This conductor takes 100 A from a cable clamp to the fixed contacts of a switch pole, at 3.5 A/mm² or less. Quantity: 80,000 a year.

Measure z outwards from the pole's centre, y backwards from the plane on which the contact tips stand, and x from the middle plane.

- Two tips, 4.5 mm in diameter, sit at z 34.5, x ±3, facing back. A fault presses them forward with 45 N.
- The next copper on that plane ends at z 21.3. In front of the tips, from z 28.6 to 36.6, the fuse jaw's steel spring comes back to y -9.6. Keep 8 mm of air to both.
- Steel arc plates behind the tips reach out to z 42.2; their front is at y 3.2.
- An M6 clamp screw at z 51 bears on the conductor's front at y 1.5. The clamp's cage is 12 mm wide inside, runs from z 46.2 to 55.8, and draws a cable of up to 50 mm² against the back.

Two moulded shells, parted on the middle plane and 28 mm wide inside, close round it and can have ribs and pockets. Pulling on the cable must not shift it.

The clamp's cage leaves 12 mm, so the strap is 11.6 wide. At 3.5 A/mm² that width needs 2.46 mm of thickness; 2.5 mm gives 29 mm² and 3.4 A/mm². It is copper, stamped in a progressive die and silver plated once the tips are welded on.

Contacts and clamp lie in different planes, so the strap steps back by 4 mm between them. The step starts at z 40.7 and passes the corner of the first arc plate with about 0.8 mm to spare; started 1.3 mm further in, it would touch.

The inner end at z 31.7 just carries the tips and stays 10.4 mm from the next copper on their plane. The jaw's spring is only 7.1 mm in front of the strap, so the shells need a wall between the two, lapped where they part, to make the way through air 8 mm or more. The outer end stops level with the cage at z 55.8, so the cable is backed over the cage's full 9.6 mm.

Two lugs widen the strap to 18 mm over a height of 3.4 mm. Caught in pockets of the shells, they take the cable's pull in both directions, with no screw or hole in the current path.

The part in CadQuery (millimetres):

```python
"""Terminal strap."""

import math

import cadquery as cq

BAR_T, BAR_R, BAR_W, LUG_W, LUG_Z = 2.5, 2, 11.6, 18, (35.2, 38.6)
BRIDGE_Z = 26.5
TAIL_END = 21.3
CAGE_H = 9.6
TERMINAL_Y = 1.5
TERMINAL_Z = 51
STRAP = [(-BAR_T / 2, 2 * BRIDGE_Z - TAIL_END), (-BAR_T / 2, 40.7), (TERMINAL_Y + BAR_T / 2, 44.6), (TERMINAL_Y + BAR_T / 2, TERMINAL_Z + CAGE_H / 2)]

# The section of the bent strip, with sharp corners mitred at each bend
(y0, z0), (_, z1), (y1, z2), (_, z3) = STRAP
h = BAR_T / 2
miter = h * math.tan(math.atan2(y1 - y0, z2 - z1) / 2)
inside = [(y0 + h, z1 - miter), (y1 - h, z2 + miter)]
outside = [(y0 - h, z1 + miter), (y1 + h, z2 - miter)]


def bends(corners):
    """Selects the edges across the strip at two corners of its section."""
    a, b = [cq.selectors.NearestToPointSelector((0, y, z)) for y, z in corners]
    return a + b


strap = (
    cq.Workplane("YZ")
    .polyline([
        (y0 - h, z0), (y0 + h, z0), inside[0], outside[1],
        (y1 + h, z3), (y1 - h, z3), inside[1], outside[0],
    ])
    .close()
    .extrude(BAR_W / 2, both=True)
)
strap = strap.edges(bends(inside)).fillet(BAR_R)
strap = strap.edges(bends(outside)).fillet(BAR_R + BAR_T)

lug = (
    cq.Workplane("XZ")
    .center(0, sum(LUG_Z) / 2)
    .rect(LUG_W, LUG_Z[1] - LUG_Z[0])
    .extrude(BAR_T)
    .edges("|Y")
    .fillet(0.6)
)

result = strap.union(lug)
```
